This beam carries the two rubber blades that dry the floor behind a scrubbing robot, and forms the suction chamber between them. The blades are 3 mm thick and 60 mm high and stand on the floor; they should wipe at least 600 mm, within 750 mm overall.

The datum is the floor below the suction port's centre. A 32 mm hose cuff goes over the port, whose top is 92 mm up. The beam hangs under a flat plate at 62 mm, on two M6 knobs 5 mm ahead of the port and 64 mm to either side. The whole squeegee swings about an upright axis 327 mm ahead, and must stay 300 mm away from it to clear the wheels. A tip that catches takes 600 N. Detergent, daily knocks; 2,000 a year.

A curved channel with a port and bosses is a natural casting. A356 in a gravity die gives it in one light piece; only the blade seats and the port are milled, and the holes drilled.

Both seats are arcs, of 400 mm radius in front and 396 mm behind, so that moving forward drives the water to the port in the middle. The front seat passes the swing axis at 308 mm, which leaves room for blade and strap.

The beam is 38 mm wide at its middle. Inside, the walls thicken from 5 mm to 6.2 mm at the roof, which gives draft and leaves 25.6 mm there for the port's 25 mm bore. A tip load of 600 N acts 272 mm from the nearer knob: 163,000 / 5,970 = 27 MPa.

The knobs screw into bosses that hang 14 mm below the 5 mm roof, for 19 mm of thread. Each seat has eight M4 holes to clamp its blade. Powder coat keeps detergent off the metal.

The model, in build123d:

```python
"""Squeegee beam. The origin is on the floor, 389 mm ahead of the port's centre; x runs aft and z up."""

import functools
import math
from build123d import *

SIDES = (-1, 1)
UP = (0, 0, 1)
HANGING = (Align.CENTER, Align.CENTER, Align.MAX)
REAR_SEAT, FRONT_SEAT = (12, 396), (-30, 400)  # centre x and radius of the faces that carry the blades
BEAM_Z, BEAM_WALL = (24, 62), 5
BEAM_HALF = {FRONT_SEAT: 321, REAR_SEAT: 336}
STRAP_Z = 42
STRAP_SCREWS = 7
PORT_X, PORT_D, PORT_BORE, PORT_TOP = 389, 32, 25, 92  # for a 32 mm hose
KNOB_AT = (384, 64)


def at(point, way=UP, x=None):
    """A place whose z points along way."""
    return Location(Plane(origin=point, x_dir=x, z_dir=way))


def polar(radius, degrees):
    return radius * math.cos(math.radians(degrees)), radius * math.sin(math.radians(degrees))


def holes(places, d, depth):
    """Holes that run from each place against its z."""
    with Locations(*places):
        Cylinder(d / 2, depth, align=HANGING, mode=Mode.SUBTRACT)


def on_arc(seat, y, grow=0):
    return seat[0] + math.sqrt((seat[1] + grow) ** 2 - y * y), y


def crescent(shrink=0):
    """The beam's plan, between its two blade seats."""
    rear, front = ([on_arc(seat, s * (BEAM_HALF[seat] - shrink * back), grow) for s in (-1, 0, 1)] for seat, grow, back in ((REAR_SEAT, -shrink, 1.4), (FRONT_SEAT, shrink, -0.2)))
    with BuildSketch() as face:
        with BuildLine():
            ThreePointArc(*rear)
            Line(rear[-1], front[-1])
            ThreePointArc(*front[::-1])
            Line(front[0], rear[0])
        make_face()
        fillet(face.vertices(), 2.5)
    return face.face()


def arc_angle(seat, half):
    return math.degrees(math.asin(half / seat[1]))


def strap_screws(seat, way, out=0):
    """Places on a blade seat, facing away from the beam; way is 1 at the rear and -1 at the front."""
    reach = arc_angle(seat, BEAM_HALF[seat] - 14)
    angles = [reach * (2 * k / STRAP_SCREWS - 1) for k in range(STRAP_SCREWS + 1)]
    return [Pos(seat[0], 0, STRAP_Z) * at((*polar(seat[1] + way * out, a), 0), (*polar(way, a), 0)) for a in angles]


@functools.cache
def beam_room():
    """The suction channel, less the bosses that stand in it."""
    low, top = BEAM_Z
    roof = top - BEAM_WALL
    with BuildPart() as room:
        for z, shrink in ((low, BEAM_WALL), (roof, BEAM_WALL + 1.2)):
            with BuildSketch(Plane.XY.offset(z)):
                add(crescent(shrink))
        loft(ruled=True)
        with Locations(*((KNOB_AT[0], s * KNOB_AT[1], roof) for s in SIDES)):
            Cone(6, 7, 14, align=HANGING, mode=Mode.SUBTRACT)
    return room.part


def beam_port():
    return Pos(PORT_X, 0, BEAM_Z[1]) * Solid.make_cone(PORT_D / 2, PORT_D / 2 - 0.8, PORT_TOP - BEAM_Z[1])


def port_core():
    roof = BEAM_Z[1] - BEAM_WALL
    return Pos(PORT_X, 0, roof) * Solid.make_cone(PORT_BORE / 2, PORT_BORE / 2 - 1, PORT_TOP - roof + 1)


low, top = BEAM_Z
with BuildPart() as beam:
    with BuildSketch(Plane.XY.offset(low)):
        add(crescent())
    extrude(amount=top - low)
    add(beam_port())
    add([beam_room(), port_core()], mode=Mode.SUBTRACT)
    holes([p * Pos(0, 0, 0.5) for p in strap_screws(REAR_SEAT, 1) + strap_screws(FRONT_SEAT, -1)], 4, BEAM_WALL + 2.5)
    holes([(KNOB_AT[0], s * KNOB_AT[1], top) for s in SIDES], 6, 20)

result = beam.part
```
